The sliding roof of a machine enclosure is a shallow tray of 2.66 steel sheet, turned upside down. It is 4,018 wide and 1,826 long, and is carried only along its two short edges, about 3,900 apart. Two ribs under the sheet are to keep it from sagging.

- The ribs run across the 4,018 and are welded to the underside of the sheet. Their middles lie 40 and 1,280 from one long edge.
- The tray's edges are folded down, 60 deep in all, with an inside radius of 8. Hoses move just below, so nothing may hang lower than those edges.
- Sheet and edges weigh 170 kg, and the two ribs share that and their own weight.
- Sag at mid-span: 10 at most.
- Oil mist and coolant splash the underside.
- Two such roofs per machine, eight machines a year: 32 ribs.

Only 57 is free between the sheet and the tray's lower edge, so the rib must be shallow and still span 3,900. Square box, 50.8 with a 3.175 wall, fills most of that height and stays 6.5 above the edge. It is mild steel, sawn to length and painted after welding. As drawn its ends are open, so mist and coolant get into a bore that no paint reaches. Before the rib is welded to the roof, each end must be closed with a plate 43 square and 3 thick, let in flush and welded round.

The ribs don't share alike. The roof's middle lies 913 from the edge, so the rib at 1,280 takes (913 − 40) / 1,240 = 70% of the 170 kg. With its own 18 kg that is 138 kg, or 1,350 N. By itself it would sag about 23, which is too much. Welded to the roof, it gains the sheet as an upper flange. With 500 of sheet counted in, the second moment rises from 219,000 to 511,000 mm⁴, and the sag falls to 5 × 1,350 × 3,900³ / (384 × 210,000 × 511,000) = 9.7. That is only just within the 10, though the long folded edges, left out here, carry a part too. So the weld matters as much as the tube.

The rib is 3,994 long. That leaves 12 at each end, where the sheet bends down over its last 10.7 and a square-cut tube would foul the fold.

The part in FreeCAD (millimetres):

```python
"""Roof rib."""

import FreeCAD as App
import Part
from FreeCAD import Vector

TUBE = 50.8
TUBE_WALL = 3.175
RIB_IN = 12
DOOR_X = 4470
DOOR_ROOF_X = 440


def oblong(width, height, length, radius):
    """A bar along Z, centred on the axis, with its long edges rounded."""
    bar = Part.makeBox(width, height, length, Vector(-width / 2, -height / 2, 0))
    long_edges = [e for e in bar.Edges if abs(e.CenterOfMass.z - length / 2) < 1e-4]
    return bar.makeFillet(radius, long_edges)


def box_tube(width, height, length, wall):
    outer = oblong(width, height, length, 1.5 * wall)
    inner = oblong(width - 2 * wall, height - 2 * wall, length, 0.5 * wall)
    return outer.cut(inner)


DOOR_ROOF_W = DOOR_X - RIB_IN - DOOR_ROOF_X
width = TUBE
height = TUBE
length = DOOR_ROOF_W - 2 * RIB_IN
wall = TUBE_WALL

result = box_tube(width, height, length, wall)
Part.show(result)
```
